- Dealers bolt cameras or cargo gear, up to 10 kg, to this part under a quadcopter. Each drills their own pattern, so none is known now; they need at least 230 x 300 mm.
- Datum: its centre, on the underside; x fore and aft, y sideways.
- Six M3 spacers hold it from above, at x = 0 and ±65, y = ±95. Their screws come from below, with heads 5.5 mm across and 3 mm high.
- Four leg struts, 20 mm across, pass its sides at x = ±75. Their axes cross the underside's level at y = ±183.1 and lean 19 degrees, inward toward the top.
- A clamp on each strut is screwed to the underside with one M3, at x = ±75, y = ±160.1.
- Landings reach 3 g, outdoors. Low mass; 200 a year.

Dealers need a flat face that drills cleanly anywhere, so this is a plain plate without windows: 2 mm carbon-epoxy (stock class phenolic laminate), routed and drilled in one set-up. It weighs about 266 g.

The long side lies across the frame and is 338 mm. Each edge then ends 169 mm from the middle, while the leaning strut comes in to 171.8 mm at the plate's upper face, so 2.8 mm stays free. The clamp screws keep about 7 mm of material to the edge. Fore and aft the plate is 256 mm. The corners have a 30 mm radius.

The only holes are ten of 3.4 mm, six for the spacers and four for the clamps. The heads of the spacers' screws stand 3 mm below the face, so gear that reaches over them needs 4 mm of packing at its own screws to sit flat. At 3 g the payload pulls with 300 N, or 50 N a spacer if the six share it evenly. Under gear in the middle the plate's ends try to rise and the clamps hold them down. Reckoned as a beam on four lines of support, that adds about 180 N, so the spacers bear about 80 N each on average, which is little for an M3 screw. Heavy gear on a small footprint bends the plate most, so dealers should spread its screws toward the spacers.

The model, in build123d:

```python
"""Payload plate."""

import math
from build123d import *

SKID_GAP = 530  # between the foam sleeves
ARM_Z = 535  # the arms' centre line above the floor
CLEAR = {2: 2.4, 2.5: 2.9, 3: 3.4, 4: 4.3}  # clearance holes, ISO 273; M4 of the fine series
PLATE_T = 2
BODY_H = 50  # between the plates
BOTTOM_Z = ARM_Z - BODY_H / 2 - PLATE_T  # the body's underside
BOX_H = 138
FLOOR_Z = BOTTOM_Z - BOX_H  # upper face of the battery box's floor, from which the plate hangs
PAYLOAD_L, PAYLOAD_W, PAYLOAD_R = 256, 338, 30
PAYLOAD_Z = FLOOR_Z - PLATE_T - BODY_H - PLATE_T  # its underside; it hangs on the body's size of standoff
HANGER_X, HANGER_Y = (-65, 0, 65), 95
FOAM_D = 40
SKID_Y, SKID_Z = (SKID_GAP + FOAM_D) / 2, FOAM_D / 2
STRUT_X, SPLAY = 75, 19
CLAMP_SCREW_Y = -23
SLOPE = math.tan(math.radians(SPLAY))
CLAMP_Y = SKID_Y - (PAYLOAD_Z - SKID_Z) * SLOPE


def four(x, y):
    """A point and its three mirror images."""
    return [(i * x, j * y) for j in (1, -1) for i in (1, -1)]


HANGERS = [(x, j * HANGER_Y) for j in (1, -1) for x in HANGER_X]
CLAMP_SCREWS = four(STRUT_X, CLAMP_Y + CLAMP_SCREW_Y)

with BuildPart() as plate:
    with BuildSketch():
        RectangleRounded(PAYLOAD_L, PAYLOAD_W, PAYLOAD_R)
        with Locations(HANGERS + CLAMP_SCREWS):
            Circle(CLEAR[3] / 2, mode=Mode.SUBTRACT)
    extrude(amount=PLATE_T)

result = plate.part
```
